A band of light runs round a robot, and this cover spreads the light along its front and rear, 1,200 a year. The light strip is 26 mm wide and 1.5 mm high, and lies along the middle of a 38 mm wide adhesive tape. Both are 320 mm long with square ends, and the tape is 1 mm thick. The tape rises by 3° toward the robot's middle. A scanner's beams pass 9.5 mm above the tape's centre line and must not touch the cover. The ledge under the tape is 360 mm long on its centre line, with both ends cut at 45°, the longer side outward. The cover should stop just short of those ends. It gets knocks from shoes and bags, and wiping with a cloth. The strip gives off 2.5 W.

The section is the same all along, and 1,200 pieces of 396 mm make 475 m a year, enough for a simple extrusion die. The saw then mitres both ends at 45°. Opal polycarbonate spreads the light and bears knocks.

The profile is a flat channel, 38 mm wide and 3.2 mm high. Its hollow is 30 x 2 mm, which leaves 2 mm beside the strip and 0.5 mm above it. A foot 4 mm wide on each side stands on the tape, so no screws are needed. But the outer foot is 396 mm long. On a 320 mm tape with square ends, its last 38 mm at each end hang 1 mm above the ledge, and a cloth can catch under these tips. So I ask the tape's designer to mitre the tape like the cover, 396 mm long on its outer edge and 320 mm on its inner. Both feet then stand on tape right to their ends, and the tape stops short of the ledge's ends just as the cover does.

Height is what matters most. With the slope, the inner edge of the top comes to about 4 mm above the tape's centre, which leaves 5.5 mm to the beams. The upper edges are bevelled, so a cloth doesn't catch. On the centre line the piece is 358 mm long, 1 mm short at each end.

The part in CadQuery (millimetres):

```python
"""End diffuser."""

import cadquery as cq

SKIRT_X = 280
CORNER_CUT = 72
END_HALF = SKIRT_X - CORNER_CUT
BAND_DEPTH = 28
BAND = [(-19, 0), (-15, 0), (-15, 1), (-13.5, 2), (15, 2), (15, 0), (19, 0), (19, 2), (16, 3.2), (-14, 3.2), (-19, 1.5)]  # its top is 5.5 under the scan plane


def band_half(half):
    return half - BAND_DEPTH - 1


half = END_HALF

end = band_half(half)
outline = (
    cq.Workplane("XY")
    .polyline([(-end - 20, -20), (end + 20, -20), (end - 20, 20), (20 - end, 20)])
    .close()
    .extrude(10)
)
profile = cq.Workplane("YZ").polyline(BAND).close().extrude(half, both=True).intersect(outline)

result = profile
```
